The left flank of a hospital robot cart needs a smooth cover that hides the frame and can be wiped down.

x points outward from the cart's middle, y rearward, z up from the floor. The neighbouring shells end in flat sides at x = 200. Seen from the side, their outline runs from y = −105 to 628, past the rear wall's edge at 612. The bottom is at z = 151, where the front shell ends in a square corner. The top edge rises at 6.5° from z = 912 at the front, the front top corner has a radius of 190, and the rear top corner one of 14.

The frame's posts have their outer faces at x = 185. Separate bosses, 38 mm across, will stand on them at (y, z) = (−30, 370), (−30, 808), (360, 370), (360, 808), (590, 320) and (590, 715). They will be cut to reach your inner face. No fixing may show outside.

The cover sees knocks from beds and knees. 60 a year, with little money for tooling.

At 60 a year a moulding tool for a cover of about 740 × 850 mm would never pay, so I form it from ABS sheet over one raised tool. ABS is tough against knocks, takes paint, and can be bonded to the bosses, which keeps every fixing out of sight.

The shape is a shallow dish, 22 mm deep. Its sides have 3° of draft to leave the tool, and the outer edge is rolled at 12 mm radius, so the sheet stretches evenly and a cloth meets no corner. The wall is 3.7 mm.

The rim starts at x = 200.5, half a millimetre off the neighbouring shells, so that paint does not rub. It follows their outline and stands about 1.5 mm proud of it, which hides small errors between the parts. The rear top corner therefore has the shell's own radius of 14 mm: at 25 mm it would leave about 3 mm of the shell's edge in sight. That corner also sets the rolled edge, as a radius of 20 mm could not run round it and 12 mm can. The two lower corners have 14 mm too: at 40 mm they would leave in sight about 15 mm of the front shell's square corner and 5 mm of the rear wall's. At the front, 14 mm still leaves about 4 mm, so I ask the front shell's designer to round that corner to the same 14 mm, which puts it 1.5 mm behind the rim. One trim cut round the rim finishes the piece, as there are no holes.

The part in build123d (millimetres):

```python
"""Left panel."""

from functools import cache
from build123d import *

SKIRT_BOTTOM = 151
NOSE_R = 190
PANEL_WALL = 3.7
PANEL_SIDE = [(-105, SKIRT_BOTTOM, 14), (-105, 912, NOSE_R), (628, 995.5, 14), (628, SKIRT_BOTTOM, 14)]
PANEL_X, PANEL_PROUD, PANEL_DEPTH, PANEL_DRAFT, PANEL_EDGE = 200.5, 2, 22, 3, 12
CUT = Mode.SUBTRACT


def outline(corners):
    """A polygon whose corners (u, v, radius) may be rounded."""
    with BuildSketch() as shape:
        turn = sum(a[0] * b[1] - a[1] * b[0] for a, b in zip(corners, [*corners[1:], corners[0]]))
        Polygon(*[c[:2] for c in corners[::1 if turn > 0 else -1]], align=None)
        for u, v, radius in (c for c in corners if len(c) > 2):
            fillet(shape.vertices().sort_by_distance((u, v, 0))[0], radius)
    return shape.sketch


@cache
def panel_skin(wall=0):
    """The left side panel as one solid, with its rolled edge."""
    with BuildPart() as body:
        with BuildSketch(Plane.YZ.offset(PANEL_X - 10)):
            add(outline(PANEL_SIDE))
            offset(amount=PANEL_PROUD - wall)
        extrude(amount=PANEL_DEPTH + 10 - wall, taper=PANEL_DRAFT)
        fillet(body.faces().sort_by(Axis.X)[-1].edges(), PANEL_EDGE - wall)
    return body.part


with BuildPart() as panel:
    add(panel_skin())
    split(bisect_by=Plane.YZ.offset(PANEL_X))
    add(panel_skin(PANEL_WALL), mode=CUT)

result = panel.part
```
